In a robot's balancer, this tube guides a 50 mm piston that pulls against oil at up to 190 bar on its front side; the room behind the piston is open to the air. Counting from the tube's rear end, the piston's seal works between 28 and 292 mm, and runs on to 311 mm in a crash. The rear end sits in a 63.2 mm recess, 4 mm deep, in a solid steel eye. The front end sits in a recess of the same width in a steel manifold, which covers it from 294 to 318 mm and lets tools and the piston in from the front. The whole pulls with 28 kN. Forty are built a year, for use in coolant mist.

A weld at each end takes the pull, but would distort a finished bore. The tube is therefore welded first and honed afterwards, through the manifold. That order shapes the inside. The rear is closed by the eye, so the first 14 mm are bored to 51 mm, as a run-out for the hone. The working bore of 50 mm lies between 16 and 312 mm, which covers the seal even in a crash. The last 6 mm open to 53 mm, to lead the piston's seal in.

Stock cylinder tube of 63 mm leaves a 6.5 mm wall. At 190 bar its inner face sees 19 × (63² + 50²) / (63² − 50²) = 84 MPa, and the 28 kN pull adds 24 MPa lengthwise; S355 bears this and welds well. The thinner mouth lies inside the manifold.

A 3 mm hole in the underside, 12 mm from the rear end, vents the room behind the piston and drains it. In the top, it would let coolant run in, which could not drain and would rust the bore on which the seal runs. At 9 mm from the rear end, its edge would lie only 3.5 mm from the eye, where a 5 mm weld fillet would run into it; at 12 mm it lies 6.5 mm clear of the eye and is still within the run-out.

CAD program (OpenSCAD, mm):

```openscad
// Barrel. z runs along the tube, whose rear end lies at z = 84 and its front end at z = 402; y points up in the robot.

$fn = 192;

eps = 0.01;

bore_d = 50;
barrel_d = 63;
barrel_xs = [84, 402];
vent_d = 3;

// honed once it is welded: a run-out, the bore, a lead-in
module barrel_shape() {
    rotate_extrude()
        polygon([
            [barrel_d / 2, barrel_xs[0]],
            [barrel_d / 2, barrel_xs[1]],
            [(bore_d + 3) / 2, barrel_xs[1]],
            [bore_d / 2, barrel_xs[1] - 6],
            [bore_d / 2, barrel_xs[0] + 16],
            [(bore_d + 1) / 2, barrel_xs[0] + 14],
            [(bore_d + 1) / 2, barrel_xs[0]]
        ]);
}

// vents and drains the room behind the piston: on the underside, between the eye's weld and the end of the run-out
module barrel_holes() {
    translate([0, -bore_d / 2, barrel_xs[0] + 12])
        rotate([90, 0, 0])
            cylinder(d = vent_d, h = (barrel_d - bore_d) / 2 + eps);
}

difference() {
    barrel_shape();
    barrel_holes();
}
```
